The radio aerial of a small boat has to stand upright inside, just under the flat ASA deck, as high above the water as it can get. It is a plastic-covered rod 3 mm across and 34 mm long, with a thin coaxial lead at its lower end that must stay free.

Whatever holds it hangs from the deck's underside, must not put metal near the aerial, and has to keep it upright when the boat is bumped or carried on its side. The aerial weighs about 1 g. The space is damp but not flooded. One per boat, 300 boats a year.

Only the aerial's top needs holding, because the lead leaves at the bottom and the load is a gram. A blind socket that hangs from the deck does this and keeps the aerial high: its top end is just 1.6 mm under the deck.

The socket is a post 7 mm across and 14 mm long. Its 3.3 mm bore is 12.4 mm deep, so it holds over a third of the aerial and leaves a thin gap for silicone. A 0.5 mm countersink helps the rod in. The foot is a disc 18 mm across and 1.6 mm thick, which gives about 250 mm² for adhesive and keeps the post square to the deck.

It is printed solid in ASA, with the foot down and no support. ASA contains no metal and bonds well to a deck of the same plastic.

The part in CadQuery (millimetres):

```python
"""Aerial holder. Bonded under the deck, which is z = 0."""

import cadquery as cq

END_CHAMFER = 0.5
HOLDER_D, HOLDER_L, HOLDER_FOOT, HOLDER_BORE = 7, 14, (18, 1.6), 3.3

holder = (
    cq.Workplane("XY")
    .circle(HOLDER_FOOT[0] / 2)
    .extrude(-HOLDER_FOOT[1])
    .faces("<Z")
    .workplane()
    .circle(HOLDER_D / 2)
    .extrude(HOLDER_L - HOLDER_FOOT[1])
    .faces("<Z")
    .workplane()
    .cskHole(HOLDER_BORE, HOLDER_BORE + 2 * END_CHAMFER, 90, depth=HOLDER_L - HOLDER_FOOT[1])
)

result = holder
```
